- Third of four reductions in a toy robot's drive, 3.2 to 1 from the gear before it; about 300 rpm, in grease.
- Datum: inner face of its larger toothing; depths run outward.
- Driven by ten acetal teeth, module 0.5, profile shift +0.3, 10.5 mm away, from −0.4 to 2.1.
- Drives an acetal wheel of 35 teeth, shift −0.3, 11.25 mm away, from 2.4 to 5.8, at 3.5 to 1.
- Must turn a 2 mm steel spindle, which carries a light sensor disc.
- Bearing bosses stand at −0.4 and 6.05.
- Load: a clutch on the driven wheel's axle slips at 0.14 N m, so 0.04 N m here.
- Need: 120,000 a year.

The ratios fix 32 teeth driven and 10 driving, and moulding both in one piece spares a joint that would carry the torque. At this number moulded acetal beats cutting teeth, and it runs quietly in grease.

The ten teeth take the most: 0.14 N m on the next wheel's 8.75 mm is 16 N, and 16/(3.4 × 0.5 × 0.3) = 31 MPa, about half of what acetal bears. They are shifted out by 0.3, which thickens their roots. The 32 teeth carry only 5 N and are 2 mm wide.

The small toothing runs on to 5.9 mm, so it covers the whole of the next wheel and 0.15 mm of play is left at the boss. On the inner side a 4 mm hub stands 0.25 mm proud; it rubs there, and the teeth don't.

The bore is 1.96 mm for a press on the spindle, which only has a light disc to turn. A wall of 1 mm is left under the small teeth.

The part in CadQuery (millimetres):

```python
"""Slow gear."""

import cadquery as cq
from math import acos, cos, pi, radians, sin, tan

LEAD_IN = 0.3  # at the mouths of bores and the ends of shafts
MODULE, PINION, SHIFT, BACKLASH = 0.5, 10, 0.3, 0.1
STAGES = [(35, 90), (32, 30), (30, 50), (30, 120)]  # from the axle to the motor: the wheel's teeth, the bearing of its pinion
GEAR_WS = (3.4, 2, 1.5, 1.5)  # face widths, from the axle to the motor
GEAR_GAP = 0.4
GEAR_HUB = 0.25
PIN_D = 2


def toothed(teeth):
    """Involute teeth of 20 degrees with round roots; the pinions are shifted out, the wheels in by as much."""
    shift, r, pressure = SHIFT if teeth == PINION else -SHIFT, MODULE * teeth / 2, radians(20)
    base, tip, root = r * cos(pressure), r + MODULE * ((0.9 if teeth == PINION else 1) + shift), r - MODULE * (1.25 - shift)
    middle = 0.6 * base + 0.4 * tip

    def half(radius):
        a = acos(min(base / radius, 1))
        return (MODULE * (pi / 2 + 2 * shift * tan(pressure)) - BACKLASH / 2) / (2 * r) + tan(pressure) - pressure - tan(a) + a

    def at(radius, way, k):
        angle = 2 * pi * k / teeth + way * half(radius)
        return radius * cos(angle), radius * sin(angle)

    outline = cq.Workplane("XY").moveTo(*at(base, -1, 0))
    for k in range(teeth):
        gap = (2 * k + 1) * pi / teeth
        outline = (
            outline.threePointArc(at(middle, -1, k), at(tip, -1, k))
            .lineTo(*at(tip, 1, k))
            .threePointArc(at(middle, 1, k), at(base, 1, k))
            .threePointArc((root * cos(gap), root * sin(gap)), at(base, -1, (k + 1) % teeth))
        )
    return outline.close()


def gear_length(k):
    """A wheel with its pinion, which spans the next wheel; shafts 2 and 3 carry the same gear."""
    k = min(k, 2)
    return GEAR_WS[k] + GEAR_GAP + GEAR_WS[k - 1] + 0.1


k = 1
hole = PIN_D - 0.04

gear = (
    toothed(STAGES[k][0]).extrude(GEAR_WS[k])
    .union(toothed(PINION).extrude(gear_length(k)))
    .union(cq.Workplane("XY").circle(4 / 2).extrude(-GEAR_HUB))
    .faces(">Z")
    .workplane(origin=(0, 0, 0))
    .cskHole(hole, hole + 2 * LEAD_IN, 90)
)

result = gear
```
